The top of a lamp lift has to be tied to the deck of its cabinet. Design the piece between them. The lamp's vertical axis is the datum, with 0 degrees towards the lift's upright.

Below, the upright's top face is 10 mm thick and centred 115 mm from the axis, with M5 threads 20 mm to each side. Above lies the flat 2 mm deck. On the deck a collar is held by nine M4 screws that end in this piece and reach 6 mm into it. Three are at 84 mm radius, at 60, 180 and 300 degrees. Six are at 72 mm, 15 degrees to either side of 0, 120 and 240.

The lamp's head passes up through the middle: a three-sided block, 38 mm from the axis to each flat, and three 12 mm square rods at 61 mm radius, at 60, 180 and 300 degrees. The collar's own opening is 39.5 mm to each flat. A circuit board begins 104 mm behind the axis. Leaning on the head brings about 85 N sideways at the upright. Quantity: 300 a year.

Collar, deck and upright meet in parallel planes, so a flat plate ties them together. It is laser-cut from 5052 and 8 mm thick, which gives the collar's screws their 6 mm of thread without nuts that nobody could reach.

A disc of 184 mm diameter carries the ring of M4 threads, and its edge stays 12 mm clear of the circuit board. A tongue 64 mm wide runs out to 125 mm and covers the middle of the upright, with its two threads.

The opening is a rounded triangle, 41.5 mm to each flat. This is 2 mm wider than the collar's, so the plate never shows or rubs if the two are slightly out of line. Its corners reach out to 72 mm for the rods and leave 10 mm of metal inside the three outer threads.

The two M5 holes over the upright are countersunk, because the deck lies directly on top.

The model, in OpenSCAD:

```openscad
// Top plate.

$fn = 96;
eps = 0.01;

OPENING_IN = 39.5;
OPENING_R = 9;
COLLAR_OUTER_R = 84;
COLLAR_INNER_R = 72;
COLLAR_PAIR_ANGLE = 15;
DECK_OPENING = 4;  // wider all round than the collar's
ROD_ANGLES = [60, 180, 300];
MAST_X = 110;
MAST_T = 10;
MAST_TOP_Y = 20;
TOP_PLATE_T = 8;
TOP_PLATE_D = 184;
TOP_PLATE_W = 64;
TOP_PLATE_R = 6;
CLEAR_5 = 5.5;
SUNK_HEAD = 2.24;  // ISO 10642 head over its thread

function on_circle(radius, angles) = [for (a = angles) radius * [cos(a), sin(a)]];

FLAT_ANGLES = [for (a = ROD_ANGLES) a - 60];
COLLAR_SCREWS = concat(
    on_circle(COLLAR_OUTER_R, ROD_ANGLES),
    on_circle(COLLAR_INNER_R, [for (a = FLAT_ANGLES, s = [-1, 1]) a + s * COLLAR_PAIR_ANGLE])
);
MAST_MIDDLE = MAST_X + MAST_T / 2;

// Round holes in the current sketch.
module holes(points, diameter) {
    for (p = points)
        translate(p)
            circle(d = diameter);
}

// The rounded triangle that the rods pass through.
module lamp_opening(wider = 0) {
    r = OPENING_R + wider;
    offset(r = r)
        offset(delta = -r)
            polygon(on_circle(2 * (OPENING_IN + wider), ROD_ANGLES));
}

// A through hole with a 90 degree countersink, down from z = 0.
module countersunk_hole(diameter, head_diameter, depth) {
    sink = (head_diameter - diameter) / 2;
    translate([0, 0, -depth - eps])
        cylinder(d = diameter, h = depth + 2 * eps);
    translate([0, 0, -sink])
        cylinder(r1 = diameter / 2, r2 = head_diameter / 2 + eps, h = sink + eps);
}

MAST_HEAD = [for (j = [-1, 1]) [MAST_MIDDLE, j * MAST_TOP_Y]];

difference() {
    linear_extrude(TOP_PLATE_T)
        difference() {
            union() {
                circle(d = TOP_PLATE_D, $fn = 360);
                translate([0, -TOP_PLATE_W / 2])
                    offset(r = TOP_PLATE_R)
                        offset(delta = -TOP_PLATE_R)
                            square([MAST_X + MAST_T + 5, TOP_PLATE_W]);
            }
            lamp_opening(DECK_OPENING / 2);
            holes(COLLAR_SCREWS, 4);
        }
    for (p = MAST_HEAD)
        translate([p.x, p.y, TOP_PLATE_T])
            countersunk_hole(CLEAR_5, 5 * SUNK_HEAD, TOP_PLATE_T);
}
```
